This is the core of a driven wheel for a 5 t cart; a bought tyre is pressed onto it.

- Tyre: a steel band with a 240 mm bore, 130 mm wide, fitted 0.3 mm tight.
- Shaft: 70 mm, with a round-ended key 20 x 12 x 110 mm set 7.5 mm deep.
- The hub is clamped between a collar and a spacer 140 mm apart, centred on the tyre.
- Bearing housings stand 75 mm to each side of the tyre's middle.
- Radial load 34 kN, over steps of 5 mm. Peak torque 1,550 N m at 16 rpm, in both directions; side forces in turns.
- Indoors, on concrete that is sometimes mopped.
- 120 a year. The cart's free-running wheels, another 120, take the same tyre band, under a harder tread, and the same hub length but carry bearings in the hub; a common blank would help.

Hub, web and rim differ greatly in thickness, and 240 wheels a year can share one blank. That favours a sand casting over turning from solid.

The peak torque puts 1,550/0.035 = 44 kN on the key. Over 90 mm of straight flank, 4.5 mm high, that is 109 MPa with reversals, so I choose cast steel. The hub is 124 mm across, which leaves 22 mm of wall above the keyway and enough room for bearings in the free-running version.

A 22 mm web in the middle carries the load straight to the hub. The rim is 18 mm thick, to back the tyre's band. Two degrees of draft run both ways from a parting in the middle, and 12 mm fillets ease the change from thick to thin.

Faces are turned; the bore and the 240.3 mm tyre seat are ground, one for a close fit on the shaft, the other for the right grip in the band. The keyway is broached.

The model, in CadQuery:

```python
"""Drive wheel."""

import math
import cadquery as cq

TREAD_W = 130
TYRE_BORE = 240
TYRE_GRIP = 0.3
RIM_R = (TYRE_BORE + TYRE_GRIP) / 2
RIM_T, WEB_T, HUB_D, HUB_L, CAST_DRAFT, CAST_R = 18, 22, 124, 140, 2, 12
LEAD = 1  # lead-in chamfer of turned pieces
WHEEL_BORE = 70
WHEEL_KEY = (20, 12, 110, 7.5, 4.9)


def keyway(key, bore, length):
    """The room for a parallel key in the +y side of a bore along z."""
    return cq.Workplane("XY").box(key[0], bore / 2 + key[4], length, centered=(True, False, True))


slope = math.tan(math.radians(CAST_DRAFT))
hub_z, rim_z, web_z = HUB_L / 2, TREAD_W / 2, WEB_T / 2
bore_r, hub_r, rim_r = WHEEL_BORE / 2, HUB_D / 2, RIM_R - RIM_T

# Corners (radius, z) of the upper half, from the bore out to the tread
half = [
    (bore_r, hub_z - LEAD),
    (bore_r + LEAD, hub_z),
    (hub_r, hub_z),
    (hub_r + (hub_z - web_z) * slope, web_z),
    (rim_r - (rim_z - web_z) * slope, web_z),
    (rim_r, rim_z),
    (RIM_R - LEAD, rim_z),
    (RIM_R, rim_z - LEAD),
]

wheel = (
    cq.Workplane("XZ")
    .polyline([(r, -z) for r, z in half] + half[::-1])
    .close()
    .revolve(360, (0, 0, 0), (0, 1, 0))
)

# Cast radii where the web meets hub and rim
wheel = (
    wheel.edges("%CIRCLE")
    .edges(cq.selectors.BoxSelector((-1, -1, -web_z - 1), (1, 1, web_z + 1)))
    .fillet(CAST_R)
)

result = wheel.cut(keyway(WHEEL_KEY, WHEEL_BORE, HUB_L))
```
